- Soft body between the mechanism of a prosthetic left hand and its outer glove.
- Datum: wrist face and axis; distances run toward the fingertips.
- Glove's inside: 47 mm round at the wrist, 54 × 69 mm at 41 mm, 44 × 76 mm at 79 mm. The tips end near 140 mm.
- Wrist end: a metal neck 41 mm across from 3 to 7 mm, then a 43 mm lip to 8.5 mm. The hand must hold there, yet come off for service. An elastic ring of 1.5 mm cord is available.
- Thumb, index and middle finger have metal bones with rubber tips; they swing 24° and 30° about pivots at 57 and 80 mm.
- Ring and little finger are moved by a 2.5 mm wire.
- It should feel like flesh and add little to the opening effort, for a million grips.
- 300 a year.

The skin has to bend with five digits and stretch over the mechanism when it is fitted. Silicone does both, and it is moulded in one piece so that no seam can open at the finger roots.

Over the palm and the three driven digits the wall is generally 1.8 mm. That leaves the mechanism its room and keeps the bending effort down.

Ring and little finger have no bones to fill them, so they stay nearly solid. Each has only a narrow way for the wire, from about 10 mm wide at the root to 2.8 mm at the pad. The wire finds its own way in and ends snugly.

At the wrist the hand ends in a round cuff, 46.6 mm across. A step inside it drops into the metal neck and hooks about 1 mm behind the lip. The elastic ring lies in a shallow groove outside the step and keeps it down. Without the ring, the soft step could be pulled over the lip.

The model, in CadQuery:

```python
"""Inner hand. Soft shell over the mechanism; the metal bones and the wire (the bow) slip into its five digits.

The sizes below are written with x = 0 at the wrist face and -x toward the fingertips, +y toward the back of the hand and +z toward the little finger.
The finished part's origin lies 76 mm from the wrist face toward the fingertips and 8.2 mm from the axis toward the palm, with x and y turned 22 degrees about z.
"""

import math
import cadquery as cq

LINE_ANGLE = 198  # round the arm, from +y toward +z
GLOVE_WALL = 1.4  # 1 or more is left under its creases and lines
GLOVE_PLAY = 0.1
INNER_HAND_WALL = 1.8
WEB_EXTRA, WEB_EDGE_EXTRA, THUMB_WEB_EXTRA, CREASE_EXTRA = 3.5, 1, 0.9, 0.6
FOLD_WALL = 2  # the extras are shares of the wall: at the webs only up to this wall, at the creases of all of it
WRIST_GAP = 0.7  # between hand plate and forearm; a quarter turn inward takes up half of it
GLOVE_EDGE = 196
CUFF_X = -9  # where the inner hand's round cuff begins
FOREARM = [(WRIST_GAP, -23.5, 23.5, -23.5, 23.5, 0), (12, -23.5, 24, -23.5, 24, 0), (35, -25, 27, -25, 27, 0), (65, -28, 30, -28, 30, 0),
           (92, -30, 33, -31, 33, 0), (122, -33, 37, -34, 37, 3), (160, -37, 41, -38, 41, 6.5), (GLOVE_EDGE, -40, 44, -41, 43, 6.5)]
PALM = [(-20, -28, 25, -30, 26, 2.1, 0), (-41, -27, 30, -38, 34, 2.4, 1), (-64, -22, 36, -40, 39, 2.6, 2), (-79, -11, 36, -41, 38, 2.9, 1), (-86, 6, 34, -40, 37, 3.5, 0)]
WEB_X = -95
FINGERS = {
    "index": (-28.5, -27.5, [(-102, 16, 10), (-117, 11, 9.5), (-132, -9, 8.5), (-135, -27, 7.5)]),
    "middle": (-9.5, -10.5, [(-103, 17, 10), (-118, 12, 9.5), (-132, -9, 8.5), (-135, -27, 7.5)]),
    "ring": (9.5, 7.5, [(-102, 18, 9.5), (-120, 14, 9), (-132, -6, 8), (-130, -21, 7.5)]),
    "little": (27.5, 25.5, [(-101, 22, 9), (-117, 17, 8.5), (-125, -1, 7.5), (-121, -14, 6.5)]),
}
FINGER_HALF_WIDTH = 8.4
THUMB_Z = -19
THUMB = [(-59, -23, 46, 22, 18, 0), (-72, -26.5, 28, 14, 15, 0), (-83, -31, 14, 10.5, 12, 0), (-96, -34, 10, 9.5, 10.5, 5), (-109, -35, 5, 10, 11, 15),
         (-119, -36, 3, 9.5, 11.5, 15), (-129, -36, 3, 8, 11.5, 12), (-137, -37, 3, 6.5, 10.5, 12)]
CREASE = 1.5
PINCH_GAP = 0.5  # between the glove's flat pads; half of it is less than either wall here, so it doesn't shape this part
HAND_PLATE_T = 3
END_PLAY = 0.15
BASE_NECK_D = 41
BASE_NECK_LENGTH = 4
BASE_LIP_D = 43
BOW_KNEE_X = {"ring": -89, "little": -91}
BOW_BORES = (5, 3.4, 2.4, 1.4)  # radii of the inner hand's way for the wire, from the finger's root to its pad
GRIP_AT, GRIP_ANGLE = (-76, -8.2), 22
CUFF_D, CUFF_RING_BORE, CUFF_RING_CORD, CUFF_RING_X = 46.6, 44.8, 1.5, -4.6  # the ring is drawn as it sits, stretched by a tenth
CUFF_FILLET = 0.5
FACE_STEPS = 12  # between the points that each face of the skin is drawn through, either way
FACE_TOLERANCE = 0.0001
SEWING_SCALE = 0.001  # faces are sewn where they lie within 1e-6, so at this scale gaps of up to 0.001 close

GRIP = cq.Plane(cq.Location((*GRIP_AT, 0), (0, 0, 1), GRIP_ANGLE))


class Net:
    """The control net of a smooth skin: rings of points joined by quads, which may branch. Each quad gives one bicubic face."""

    def __init__(self):
        self.points, self.quads = [], []

    def ring(self, points):
        self.points += points
        return list(range(len(self.points) - len(points), len(self.points)))

    def grow(self, loop, sections):
        """Lofts on from a loop through the sections, and gives all the rings."""
        rings = [loop]
        for points in sections:
            a, b = rings[-1], self.ring(points)
            self.quads += [(a[k - 1], a[k], b[k], b[k - 1]) for k in range(len(a))]
            rings.append(b)
        return rings

    def cut_out(self, rings, first, last):
        """Opens the skin between these rings, from column first to last, and gives the loop round the opening."""
        inside = {r[k] for r in rings for k in range(first, last + 1)}
        self.quads = [q for q in self.quads if not inside.issuperset(q)]
        return rings[0][first:last] + [r[last] for r in rings[:-1]] + rings[-1][last:first:-1] + [r[first] for r in rings[:0:-1]]

    def cap(self, loop, crown):
        """Closes a loop with a dome that rises by the vector crown."""
        n, p, grid = len(loop) // 4, self.points, {}
        for k in range(n):
            grid.update({(k, 0): loop[k], (n, k): loop[n + k], (n - k, n): loop[2 * n + k], (0, n - k): loop[3 * n + k]})
        for i in range(1, n):
            for j in range(1, n):
                s, t = i / n, j / n
                edges = p[grid[0, j]] * (1 - s) + p[grid[n, j]] * s + p[grid[i, 0]] * (1 - t) + p[grid[i, n]] * t
                corners = (p[grid[0, 0]] * (1 - s) + p[grid[n, 0]] * s) * (1 - t) + (p[grid[0, n]] * (1 - s) + p[grid[n, n]] * s) * t
                grid[i, j], = self.ring([edges - corners + crown * math.sqrt(16 * s * (1 - s) * t * (1 - t))])
        self.quads += [(grid[i, j], grid[i + 1, j], grid[i + 1, j + 1], grid[i, j + 1]) for i in range(n) for j in range(n)]

    def normals(self):
        """The inward normal at each point."""
        p, sums = self.points, {}
        for q in self.quads:
            normal = (p[q[2]] - p[q[0]]).cross(p[q[3]] - p[q[1]]).normalized()
            for k in q:
                sums[k] = sums.get(k, cq.Vector()) + normal
        return {k: v.normalized() for k, v in sums.items()}

    def inset(self, points, wall, rim=()):
        """Moves these points inward by a wall; those of the rim stay in their plane."""
        inward = self.normals()
        for k in set(points) & set(inward):
            self.points[k] += cq.Vector(0 if k in rim else inward[k].x, inward[k].y, inward[k].z).normalized() * wall

    def poles(self):
        """Four by four Bezier poles for each quad, and four for each open edge."""
        p, turns = self.points, [q[k:] + q[:k] for q in self.quads for k in range(4)]
        sides, fans = {t[:2] for t in turns}, {}
        after = {a: b for a, b in sides if (b, a) not in sides}
        before = {b: a for a, b in after.items()}
        for t in turns:
            fans.setdefault(t[0], []).append(t[:2])
        weight = {a: 4 if a in after else len(fan) for a, fan in fans.items()}
        left = {(a, b): (p[a] * weight[a] + (p[b] + p[d]) * 2 + p[c]) * (1 / (weight[a] + 5)) for a, b, c, d in turns}
        right = {(a, d): left[a, b] for a, b, c, d in turns}
        corner = {a: (p[a] * 4 + p[after[a]] + p[before[a]]) * (1 / 6) if a in after else sum((left[s] for s in fan), cq.Vector()) * (1 / len(fan))
                  for a, fan in fans.items()}

        def edge(a, b):
            return (left[a, b] + right[a, b]) * 0.5 if (a, b) in left and (a, b) in right else (p[a] * 2 + p[b]) * (1 / 3)

        patches = [[[corner[a], edge(a, d), edge(d, a), corner[d]], [edge(a, b), left[a, b], left[d, a], edge(d, c)],
                    [edge(b, a), left[b, c], left[c, d], edge(c, d)], [corner[b], edge(b, c), edge(c, b), corner[c]]] for a, b, c, d in self.quads]
        return patches, [[corner[a], edge(a, b), edge(b, a), corner[b]] for a, b in after.items()]


def bezier_point(poles, t):
    a, b, c, d = poles
    return a * (1 - t) ** 3 + b * (3 * t * (1 - t) ** 2) + c * (3 * t ** 2 * (1 - t)) + d * t ** 3


def patch_face(poles):
    """The bicubic face with these poles."""
    steps = [k / FACE_STEPS for k in range(FACE_STEPS + 1)]
    curves = [[bezier_point(row, t) for row in poles] for t in steps]
    points = [[bezier_point(curve, s) for s in steps] for curve in curves]
    return cq.Face.makeSplineApprox(points, tol=FACE_TOLERANCE, minDeg=3, maxDeg=8)


def skin_solid(*nets):
    """The solid that these skins bound, the outer one first, closed by a flat face where they are open."""
    faces, rims = [], []
    for net in nets:
        patches, open_edges = net.poles()
        faces += [patch_face(poles) for poles in patches]
        rims.append(cq.Wire.assembleEdges([cq.Edge.makeBezier(poles) for poles in open_edges]))
    faces.append(cq.Face.makeFromWires(rims[0], rims[1:]))
    shell = cq.Shell.makeShell([face.scale(SEWING_SCALE) for face in faces])
    return cq.Solid.makeSolid(shell.scale(1 / SEWING_SCALE))


def swell(count):
    """A smooth ring of so many control points comes out smaller than they stand, by this factor."""
    return 3 / (2 + math.cos(2 * math.pi / count))


def arm_ring(x, y0, y1, z0, z1, fullness=2, hollow=0, ridge=0):
    """Twenty points round the arm, the fifth on the back of the hand. A ridge (or dent) lies under the pull line."""
    points = []
    for k in range(20):
        angle = 18 * (k - 4)
        u, v = math.cos(math.radians(angle)), math.sin(math.radians(angle))
        r = swell(20) / (abs(u) ** fullness + abs(v) ** fullness) ** (1 / fullness)
        lift = ridge * {0: 1.2, 18: 0.6, 36: 0.1}.get(abs(angle - LINE_ANGLE), 0)
        points.append(cq.Vector(x, (y0 + y1) / 2 + ((y1 - y0) / 2 * r + lift) * u + hollow * max(-u, 0) ** 8, (z0 + z1) / 2 + ((z1 - z0) / 2 * r + lift) * v))
    return points


def grown(row, by):
    x, y0, y1, z0, z1 = row[:5]
    return x, y0 - by, y1 + by, z0 - by, z1 + by


def digit_ring(centre, heading, back, pad, width, count=8, roll=0):
    """A section of a finger or thumb. Heading 0 points along -x and 90 along -y; back and pad are its half thicknesses."""
    ahead = cq.Vector(-math.cos(math.radians(heading)), -math.sin(math.radians(heading)), 0)
    up = cq.Vector(0, 0, 1)
    side = up * math.cos(math.radians(roll)) + ahead.cross(up) * math.sin(math.radians(roll))
    turns = [math.radians(360 * k / count - 45) for k in range(count)]
    return [cq.Vector(centre) + (ahead.cross(side) * (math.cos(t) * (back if math.cos(t) > 0 else pad)) + side * (math.sin(t) * width)) * swell(count) for t in turns]


def bones(name):
    """A finger's joints, the directions of its three bones, and their headings."""
    z_root, z_tip, joints = FINGERS[name]
    spots = [cq.Vector(x, y, z_root + (z_tip - z_root) * k / 3) for k, (x, y, _) in enumerate(joints)]
    ways = [(b - a).normalized() for a, b in zip(spots, spots[1:])]
    return spots, ways, [math.degrees(math.atan2(-w.y, -w.x)) for w in ways]


def finger_rings(name, wall, crease):
    spots, ways, headings = bones(name)
    r = [joint[2] - wall for joint in FINGERS[name][2]]
    w = [min(v + 0.3, FINGER_HALF_WIDTH - wall) for v in r]
    rows = [(spots[0], headings[0] / 2, r[0], r[0] - crease / 2, w[0]),
            (spots[0] + ways[0] * 3, headings[0], r[0], r[0] + crease / 5, w[0])]
    for k, step in ((1, 3.5), (2, 2.5)):
        bend = (headings[k] - headings[k - 1]) / 2
        rows += [(spots[k] - ways[k - 1] * step, headings[k - 1] + bend * 0.4, r[k], r[k] + crease / 5, w[k]),
                 (spots[k], headings[k - 1] + bend, r[k], r[k] - crease - CREASE_EXTRA * wall, w[k] - crease / 5),
                 (spots[k] + ways[k] * step, headings[k] - bend * 0.4, r[k] - 0.3, r[k] + crease / 5, w[k]),
                 ((spots[k] + spots[k + 1]) * 0.5, headings[k], (r[k] + r[k + 1]) / 2 - 0.3, (r[k] + r[k + 1]) / 2 + 0.3, (w[k] + w[k + 1]) / 2)]
    rows += [(spots[3] - ways[2] * (wall / 4), headings[2], r[3] - 0.7, r[3], w[3] - 0.3),
             (spots[3] + ways[2] * (5.5 - wall * 0.8), headings[2], r[3] - 2 + wall / 4, r[3] - 3 + wall / 3, r[3] - 2 + wall / 4)]
    return [digit_ring(*row) for row in rows]


def bow_bore_rings(name):
    """The way for the wire in a passive finger, which narrows to a socket in its pad."""
    spots, ways, headings = bones(name)
    rows = [(spots[0], headings[0] / 2, BOW_BORES[0])]
    for k, (way, heading) in enumerate(zip(ways, headings)):
        rows += [(spots[k] + way * 4, heading, BOW_BORES[k] * 0.7 + BOW_BORES[k + 1] * 0.3), (spots[k + 1] - way * (2 if k < 2 else 0), heading, BOW_BORES[k + 1])]
    return [digit_ring(spot, heading, r, r, r) for spot, heading, r in rows]


def thumb_rings(wall):
    cuts = [0, 0] + [wall] * 5 + [wall * 0.7]
    return [digit_ring((x + wall * 0.8 * (x == THUMB[-1][0]), y, THUMB_Z), heading, t - cut, t - cut, w - cut, 12, 180 + roll)
            for (x, y, heading, t, w, roll), cut in zip(THUMB, cuts)]


def close_digit(net, name, tube, wall):
    """Closes a digit's end, and flattens its pad where it meets the others."""
    if name == "thumb":
        ahead, crown, side, pad = cq.Vector(-1, 0, 0), 3.5, -1, tube[-2][6:11] + tube[-1][6:11]
    else:
        ahead, crown, side, pad = bones(name)[1][2], 2.5, 1, [] if name in BOW_KNEE_X else tube[-2][4:7] + tube[-1][3:]
    first, across = len(net.points), GRIP.yDir * side
    net.cap(tube[-1], ahead * (crown - wall / 4))
    for k in [*tube[-2], *tube[-1], *range(first, len(net.points))]:
        beyond = max(wall, PINCH_GAP / 2) - (net.points[k] - GRIP.origin).dot(across)
        net.points[k] += across * (beyond if k in pad else max(beyond, 0))


def web_rings():
    """The section where the palm divides, and the three points at the bottom of the clefts between the fingers."""
    roots = [(z, *joints[0][1:]) for z, _, joints in FINGERS.values()]
    back, front, middle = [], [], []
    for k in range(9):
        z, y, r = (sum(v) / 2 for v in zip(roots[min(k // 2, 3)], roots[max((k - 1) // 2, 0)]))
        out = {0: -1, 8: 1}.get(k, 0)
        back.append(cq.Vector(WEB_X, y + 2 + r * (1.2 if k % 2 else 0.9), z + out * r * 0.85))
        front.append(cq.Vector(WEB_X + 1, y + 1 - r * (1.2 if k % 2 else 0.85), z + out * r * 0.85))
        middle.append(cq.Vector(WEB_X - 2 + 2 * abs(out), y + 1, z + out * r * 1.1))
    return back + middle[8:] + front[::-1] + middle[:1], middle[2:8:2]


def hand_net(sleeve, wall, hollow=False):
    """The hand's skin from the rings of its sleeve on, lying a wall under the glove's outside. The hollow for the mechanism has no creases."""
    net = Net()
    ring, clefts = web_rings()
    rings = net.grow(net.ring(sleeve[0]), sleeve[1:] + [arm_ring(*row) for row in PALM] + [ring])
    web = rings[-1]
    between = [web[19], *net.ring(clefts), web[9]]
    thumb = thumb_rings(wall)
    ball = net.grow(net.cut_out(rings[-6:-2], 14, 17), thumb[:2])
    palm = range(len(net.points))
    tubes = {"thumb": net.grow(ball[-1], thumb[2:])}
    for k, name in enumerate(FINGERS):
        root = web[2 * k:2 * k + 3] + [between[k + 1]] + web[16 - 2 * k:19 - 2 * k] + [between[k]]
        tubes[name] = net.grow(root, bow_bore_rings(name) if hollow and name in BOW_KNEE_X else finger_rings(name, wall, 0 if hollow else CREASE))
    for name, tube in tubes.items():
        close_digit(net, name, tube, wall)
    net.inset(palm, wall, rings[0])
    fold = min(wall, FOLD_WALL)
    for k in between[1:-1]:
        net.points[k] += cq.Vector(WEB_EXTRA * fold, 0, 0)
    net.inset(web[2:8:2] + web[12:18:2], WEB_EDGE_EXTRA * fold)
    net.inset(ball[1][6:11] + ball[2][6:11], THUMB_WEB_EXTRA * (fold - FOLD_WALL))  # outward: the thumb's lever lies close behind
    return net


def inner_hand_net(hollow=False):
    sleeve = [arm_ring(*grown((CUFF_X, *FOREARM[0][1:]), GLOVE_WALL + GLOVE_PLAY))]
    if hollow:
        return hand_net(sleeve, GLOVE_WALL + GLOVE_PLAY + INNER_HAND_WALL, hollow)
    return hand_net(sleeve, GLOVE_WALL + GLOVE_PLAY)


def cuff():
    """The inner hand's cuff. Its step hooks behind the base's lip, and the ring lies in a shallow round groove, clear of the step."""
    end, step, bore = -HAND_PLATE_T - END_PLAY, -HAND_PLATE_T - BASE_NECK_LENGTH + END_PLAY, BASE_LIP_D / 2 + 0.2
    groove = (
        cq.Workplane("XY")
        .moveTo(CUFF_RING_X, (CUFF_RING_BORE + CUFF_RING_CORD) / 2)
        .circle(CUFF_RING_CORD / 2)
        .revolve(360, (0, 0, 0), (1, 0, 0))
    )
    return (
        cq.Workplane("XY")
        .moveTo(CUFF_X, CUFF_D / 2)
        .lineTo(end, CUFF_D / 2)
        .lineTo(end, BASE_NECK_D / 2)
        .lineTo(step, BASE_NECK_D / 2)
        .lineTo(step, bore - CUFF_FILLET)
        .tangentArcPoint((step - CUFF_FILLET, bore), relative=False)
        .lineTo(CUFF_X, bore)
        .close()
        .revolve(360, (0, 0, 0), (1, 0, 0))
        .cut(groove)
    )


hand = cq.Workplane(obj=skin_solid(inner_hand_net(), inner_hand_net(hollow=True))).union(cuff(), clean=False)

result = cq.Workplane(obj=hand.val().moved(GRIP.location.inverse))
```
